Housing for a pan-and-tilt camera under an aircraft; 100 a year. Datum: pan axis, x aft, z up, mm.

- It hangs on four M3 mounts, 24 × 80 apart, ending at z −17, in a well of 61 × 92, whose front corners are cut off by 12.9. It must fit one way round only.
- Pan bearing 19 × 5, between z 1 and 6, fitted from below.
- Pan servo above, its lugs' undersides at z 14.5, 2.2 screws at x 8.8 and −20.3.
- A yoke, radius 21.5, turns below z −2. Its 8.6 cable duct rises to z 3 at radius 16.5 and swings ±120 degrees; stop it just beyond.
- The yoke's servo has screws at x −13.8 and 15.3, z −14.5, driven from −y.
- A dome below and a cover above (inner radius 25.3) seal against the flange, with screws on a 44.5 square.

The unit weighs 0.13 kg and sees 8 g; the pan servo stalls at 0.2 N m.

Bosses, a bearing seat and a curved slot in one light piece, 100 a year: sintered PA12. Printing alone doesn't hold a bearing fit, so the seat is bored to 19.03 mm afterwards. The program draws it finished; print it at 18.5, to leave something to bore. A lip above it stops the bearing on its way in. The load pulls the other way, at 8 g with up to 0.13 × 8 × 9.81 = 10 N, and the ring has 0.03 mm of play, so it is glued into the seat.

The wall is 2 mm thick with a 23 mm inner radius, 1.5 clear of the yoke and just inside the cover. The flange, 58 × 89 × 2, floats 1.5 mm in its well. Its front corners are cut off by 12 mm, which settles the way round.

The duct passes through a curved slot 9.4 mm wide, whose ends stop it near 125 degrees. At stall that is 0.2 / 0.0165 = 12 N, little for the roof's edge. The slot cuts round most of the bearing, so a thicker arm on the roof carries the seat.

Two bosses take the pan servo. The one over the bearing stands 0.5 mm clear of it. Two 4.8 mm holes in the wall let a driver reach the yoke's servo.

The part in FreeCAD (millimetres):

```python
"""Camera housing."""

import math
import FreeCAD as App
import Part
from FreeCAD import Vector

SEAT_Z = -17
FLANGE = (58, 89)
FLANGE_T = 2
FLANGE_R = 7
FLANGE_KEY = 12                             # the front corners are cut off, so that the module goes in one way only
POSTS = (24, 80)
BEZEL_SCREWS = 44.5
HOUSING_R, HOUSING_WALL, ROOF_Z, ROOF_T, DRIVER_D = 23, 2, 0, 2, 4.8
PAN_SEAT = 19.03
PAN_BEARING_Z = 1
PAN_BEARING_WIDTH = 5
PAN_SERVO_Z = 8.5
PAN_RANGE = 120
CHIMNEY_R = 16.5
CHIMNEY_D = 8.6
BOSS_RELIEF = 0.5                           # the pan servo's boss stands clear of the bearing's shield and inner ring
TILT_Z = -35.5
MODULE = 0.8
PINION_TEETH = 18
WHEEL_TEETH = 36
PINION_X = -5
GEAR_CENTRES = MODULE * (PINION_TEETH + WHEEL_TEETH) / 2
PINION_Z = TILT_Z + math.sqrt(GEAR_CENTRES ** 2 - PINION_X ** 2)
MICRO_LUGS = (-8.8, 20.3)
MICRO_LUG_Z = -6
PILOT = 1.75


def both(half):
    """An outline from its right half."""
    return half + [(x, -y) for x, y in half[::-1] if y]


def prism(points, z, height):
    """An upright prism on a closed outline."""
    corners = [Vector(x, y, z) for x, y in points]
    return Part.Face(Part.makePolygon(corners + corners[:1])).extrude(Vector(0, 0, height))


def flange_plate():
    """The camera module's flange, about its pan axis."""
    x, y = FLANGE[0] / 2, FLANGE[1] / 2
    plate = prism(both([(x, y), (FLANGE_KEY - x, y), (-x, y - FLANGE_KEY)]), FLANGE_Z, FLANGE_T)
    for radius, side in ((FLANGE_R, 1), (FLANGE_R / 2, -1)):
        corners = [e for e in plate.Edges
                   if abs(e.BoundBox.ZLength - FLANGE_T) < 0.01 and e.CenterOfMass.x * side > 0]
        plate = plate.makeFillet(radius, corners)
    return plate


def polar(radius, angle):
    """A point of the roof's underside."""
    a = math.radians(angle)
    return Vector(radius * math.cos(a), radius * math.sin(a), ROOF_Z)


FLANGE_Z = SEAT_Z - FLANGE_T
TILT_SCREWS = [PINION_X + x for x in MICRO_LUGS]
PAN_SCREWS = [(-x, 0) for x in MICRO_LUGS]
PAN_LUG_Z = PAN_SERVO_Z - MICRO_LUG_Z

outer, top = HOUSING_R + HOUSING_WALL, PAN_BEARING_Z + PAN_BEARING_WIDTH

holes = [Part.makeCylinder(outer, FLANGE_T, Vector(0, 0, FLANGE_Z))]
for sx in (-1, 1):
    for sy in (-1, 1):
        holes.append(Part.makeCylinder(1.7, FLANGE_T, Vector(sx * POSTS[0] / 2, sy * POSTS[1] / 2, FLANGE_Z)))
        holes.append(Part.makeCylinder(1.25, FLANGE_T, Vector(sx * BEZEL_SCREWS / 2, sy * BEZEL_SCREWS / 2, FLANGE_Z)))
flange = flange_plate().cut(holes)

# wall, roof and the seat of bearing 6800
profile = [(HOUSING_R, FLANGE_Z), (outer, FLANGE_Z), (outer, ROOF_Z + ROOF_T), (11.5, ROOF_Z + ROOF_T), (11.5, top + 1.5), (8.2, top + 1.5), (8.2, top),
           (PAN_SEAT / 2, top), (PAN_SEAT / 2, ROOF_Z + 0.5), (PAN_SEAT / 2 + 0.5, ROOF_Z), (HOUSING_R, ROOF_Z)]
points = [Vector(x, 0, z) for x, z in profile]
shell = Part.Face(Part.makePolygon(points + points[:1])).revolve(Vector(0, 0, 0), Vector(0, 0, 1), 360)

posts, cuts = [], []
for (x, y), foot in zip(PAN_SCREWS, (top + BOSS_RELIEF, ROOF_Z + ROOF_T)):
    posts.append(Part.makeCylinder(2.5, PAN_LUG_Z - foot, Vector(x, y, foot)))
    cuts.append(Part.makeCylinder(PILOT / 2, 6.5, Vector(x, y, PAN_LUG_Z - 6.5)))

# the arm that carries the bearing's seat across the slot
arm_z, arm_t = ROOF_Z + ROOF_T, top - ROOF_Z - ROOF_T - 0.5
arm = Part.makeCylinder(outer - 0.5, arm_t, Vector(0, 0, arm_z))
arm = arm.common(prism([(0, 0), (-2 * outer, outer), (-2 * outer, -outer)], arm_z, arm_t))
arm = arm.cut(Part.makeCylinder(PAN_SEAT / 2 + 1, arm_t, Vector(0, 0, arm_z)))

# the ends of this slot stop the yoke
sweep_by = PAN_RANGE + 4
slot_r = (CHIMNEY_D + 0.8) / 2
r1, r2 = CHIMNEY_R - slot_r, CHIMNEY_R + slot_r
end = polar(CHIMNEY_R, sweep_by) + polar(slot_r, sweep_by + 90)
start = polar(CHIMNEY_R, -sweep_by) + polar(slot_r, -sweep_by - 90)
slot = Part.Wire([
    Part.Arc(polar(r2, -sweep_by), polar(r2, 0), polar(r2, sweep_by)).toShape(),
    Part.Arc(polar(r2, sweep_by), end, polar(r1, sweep_by)).toShape(),
    Part.Arc(polar(r1, sweep_by), polar(r1, 0), polar(r1, -sweep_by)).toShape(),
    Part.Arc(polar(r1, -sweep_by), start, polar(r2, -sweep_by)).toShape(),
])
cuts.append(Part.Face(slot).extrude(Vector(0, 0, top - ROOF_Z)))

for x in TILT_SCREWS:  # a driver reaches the tilt servo's screws
    cuts.append(Part.makeCylinder(DRIVER_D / 2, outer + 1, Vector(x, 0, PINION_Z), Vector(0, -1, 0)))

housing = shell.multiFuse([flange, arm] + posts).removeSplitter()
result = housing.cut(cuts).removeSplitter()
Part.show(result)
```
